We need the windscreen panel of a toy excavator-style cab, 50,000 a year. Datum: the deck's top, z = 0, in the cab's middle, y = 0; x runs rearward from the foot of the cab's face.

The side walls stand 35 mm apart over their outsides. Their front edges follow an arc of radius 288.5 about x 290, z 0. The roof's front edge lies at z 55, with a notch 21.4 mm wide that the panel fills up to z 61.5.

The deck has a slot 5.92 × 1.32 mm, 3 deep, at x 0.7, y 0. A second one, 5.2 mm wide at y −9, runs from x −0.7 to 1.15, with a catch under its rear edge 5.3 mm down.

A grab rail plugs in from the front at y −14.4 with two 1.8 mm pegs, at z 3.5 and 51. Their 0.5 mm barbs face each other and must spring past. A child may lift the toy, up to 3.5 N, by that rail. The deck ends 2.5 mm ahead of the face.

The panel has to follow the side walls, so it is a curved sheet of ABS 1.4 mm thick with an outer radius of 290 mm. That leaves 0.1 mm to their edges. It is injection moulded, and the mould parts along the curved back face.

Two openings 27.5 mm wide form the screens, with a 2 mm bar between them and pillars of 3.75 mm at the sides. A raised bead frames most of the lower one. Above the roof's edge the panel narrows to a visor 21 mm wide, which fills the notch with 0.2 mm a side.

The rail's pegs fall at the edge of the screens, so small lugs reach in there. Each has a slot 1.72 mm wide, which grips the peg, and 2.5 mm high, which lets the barbed leg spring aside and catch behind.

Below, a tab in the tight slot places the panel, and a hook 1.05 mm thick and 5.5 mm long holds it down.

The foot alone can't bear the lift by the rail. 3.5 N forward at the upper peg, 51 mm up, would bend the 6 × 1.4 mm tab with 179 N mm; over its 1.96 mm³ that is 91 MPa, and ABS yields at about 40. So the top edge has a tab on each side of the visor, at y ±14, 4 mm wide, 1.4 mm thick and up to z 58.3, and the roof takes the pull. Even if all 3.5 N press on the tip of one tab, 3.3 mm up, they bend it with 12 N mm; over its 1.31 mm³ that is 9 MPa. The tabs stand upright: curved on with the sheet they would lean back 0.7 mm, and the roof couldn't drop straight over them.

The roof's designer is asked for a closed slot in its underside for each tab, 4.2 × 1.6 mm, with its middle at x 5.96, y ±14, and up to z 58.6. That leaves 0.1 mm on all sides, and 0.3 mm over the tip so that the tabs don't hold the roof up.

The model, in FreeCAD:

```python
"""Cab front. The brief's datum, the foot of the face on the deck's top, lies at x -39.5, y 0, z 60 here."""

import math
import FreeCAD as App
import Part
from FreeCAD import Vector

WALL = 1.4
THIN = 1.1  # rims, ribs and small shells
RELIEF = 0.4  # depth of panels and lines
LEAD = 0.3  # lead-in chamfers
PLAY = 0.2  # under a barb, and between the grab rail's pegs and the side wall
TIGHT = 0.08  # interference of the grab rail's round pegs in their slots
TAB = 6.0
TAB_LEN = 3.0
ROOF_TAB_W, ROOF_TAB_Y = 4.0, 14.0  # the two tabs in the roof's slots: width, from the middle
SNAP_LEN, SNAP_W, SNAP_T, SNAP_HEAD = 5.5, 5.0, 1.05, 1.2  # the kit's snap hook, strained 2.1% on its way in
BARB = 0.5
SNAP_GAP = 0.1
DECK_Z = (54.0, 60.0)
FLOOR = DECK_Z[1]
HOOD_Z = 87.0
CAB_Y, CAB_W, CAB_T = -34.5, 35.0, 2.0
CAB_FRONT_X = -39.5
CAB_FACE_R = 290.0
CAB_FACE = (CAB_FRONT_X + CAB_FACE_R, FLOOR)
PANEL_SNAP_Y = -9.0
SCREEN_W, SCREENS, SCREEN_BEAD = 27.5, [(62, 76), (78, 113.5)], 1.2  # a raised bead frames the lower one
VISOR_W, VISOR_Z, VISOR_LINES = 21.0, (115.0, 121.5), [(y, 118.5) for y in (-4.5, -1.5, 1.5, 4.5)]
GRAB_D = 1.8
GRAB_Z = (63.5, 111.0)
GRAB_Y = CAB_Y - CAB_W / 2 + CAB_T + PLAY + GRAB_D / 2


def hook(x, y, length=SNAP_LEN, width=SNAP_W, root=SNAP_T, barb=BARB):
    """A snap hook with a ramp and a square catch, down into the deck; its barb points to +x."""
    end = length + SNAP_HEAD
    section = [(-root, 0), (0, 0), (0, length), (barb, length), (barb, length + PLAY), (0, end), (-min(root, THIN), end)]
    points = [Vector(x + a, y - width / 2, FLOOR - b) for a, b in section]
    return Part.Face(Part.makePolygon(points + points[:1])).extrude(Vector(0, width, 0))


def tab(x, y, z, thickness=WALL, width=TAB, up=False):
    """A flat tab with cut corners that points down from its spot, or up."""
    half = width / 2
    way = -1 if up else 1
    section = [(-half, LEAD), (-half, LEAD - TAB_LEN), (LEAD - half, -TAB_LEN), (half - LEAD, -TAB_LEN), (half, LEAD - TAB_LEN), (half, LEAD)]
    points = [Vector(x, y + a, z + way * b) for a, b in section]
    return Part.Face(Part.makePolygon(points + points[:1])).extrude(Vector(thickness, 0, 0))


def span(x, depth, y0, y1, z0, z1, radius=0.0):
    """A block between those bounds, from x on, with its corners rounded about x."""
    block = Part.makeBox(depth, y1 - y0, z1 - z0, Vector(x, y0, z0))
    if radius:
        corners = [e for e in block.Edges if e.BoundBox.YLength + e.BoundBox.ZLength < 0.01]
        block = block.makeFillet(radius, corners)
    return block


def patch(x, depth, y, z, width, height, radius=0.0):
    """A block about the middle (y, z), from x on."""
    return span(x, depth, y - width / 2, y + width / 2, z - height / 2, z + height / 2, radius)


def disc(radius):
    """A cylinder about the axis of the cab's face."""
    return Part.makeCylinder(radius, 2 * CAB_W, Vector(CAB_FACE[0], -CAB_W, CAB_FACE[1]), Vector(0, 1, 0))


def cab_face(z, ahead=0.0):
    """The point at that height on the cab's face, or that far ahead of it."""
    return CAB_FACE[0] - math.sqrt((CAB_FACE_R + ahead) ** 2 - (z - FLOOR) ** 2), z


def visor_lines():
    length = cab_face(VISOR_Z[1])[0] - CAB_FRONT_X
    lines = Part.makeCompound([patch(CAB_FRONT_X, length, y, z, 0.9, 3.5) for y, z in VISOR_LINES])
    return lines.cut(disc(CAB_FACE_R - RELIEF))


ahead, depth = CAB_FRONT_X - WALL, 12
part = span(ahead, depth, -CAB_W / 2, CAB_W / 2, FLOOR, VISOR_Z[0])
part = part.fuse(span(ahead, depth, -VISOR_W / 2, VISOR_W / 2, FLOOR, VISOR_Z[1], 2)).removeSplitter()
for sill, head in SCREENS:
    part = part.cut(span(ahead, depth, -SCREEN_W / 2, SCREEN_W / 2, sill, head, 1))

# slotted lugs for the grab rail
spots = [(GRAB_Y - CAB_Y, z - way * BARB / 2) for z, way in zip(GRAB_Z, (1, -1))]
part = part.multiFuse([patch(ahead, depth, y, z, GRAB_D + 2 * THIN, GRAB_D + BARB + 2 * THIN, 1) for y, z in spots]).removeSplitter()
for y, z in spots:
    part = part.cut(patch(ahead, depth, y, z, GRAB_D - TIGHT, GRAB_D + BARB + 2 * SNAP_GAP))

part = part.common(disc(CAB_FACE_R)).cut(disc(CAB_FACE_R - WALL)).removeSplitter()

sill, head = SCREENS[0]
bead_x = CAB_FRONT_X - RELIEF
bead = patch(bead_x, WALL, 0, (sill + head) / 2, SCREEN_W + 2 * SCREEN_BEAD, head - sill + 2 * SCREEN_BEAD, 1 + SCREEN_BEAD)
bead = bead.cut(span(bead_x, WALL, -SCREEN_W / 2, SCREEN_W / 2, sill, head, 1))
bead = bead.cut(span(bead_x, WALL, -CAB_W, GRAB_Y - CAB_Y + GRAB_D, FLOOR, HOOD_Z))
part = part.fuse(bead).removeSplitter()

part = part.cut(visor_lines())
part = part.fuse(tab(CAB_FRONT_X, 0, FLOOR)).removeSplitter()
# upright tabs on the top edge, over which the roof drops; it holds them against a pull on the grab rail
part = part.multiFuse([tab(cab_face(VISOR_Z[0])[0], way * ROOF_TAB_Y, VISOR_Z[0] + LEAD, width=ROOF_TAB_W, up=True) for way in (-1, 1)]).removeSplitter()
part = part.fuse(hook(CAB_FRONT_X + SNAP_T, PANEL_SNAP_Y)).removeSplitter()

result = part
Part.show(result)
```
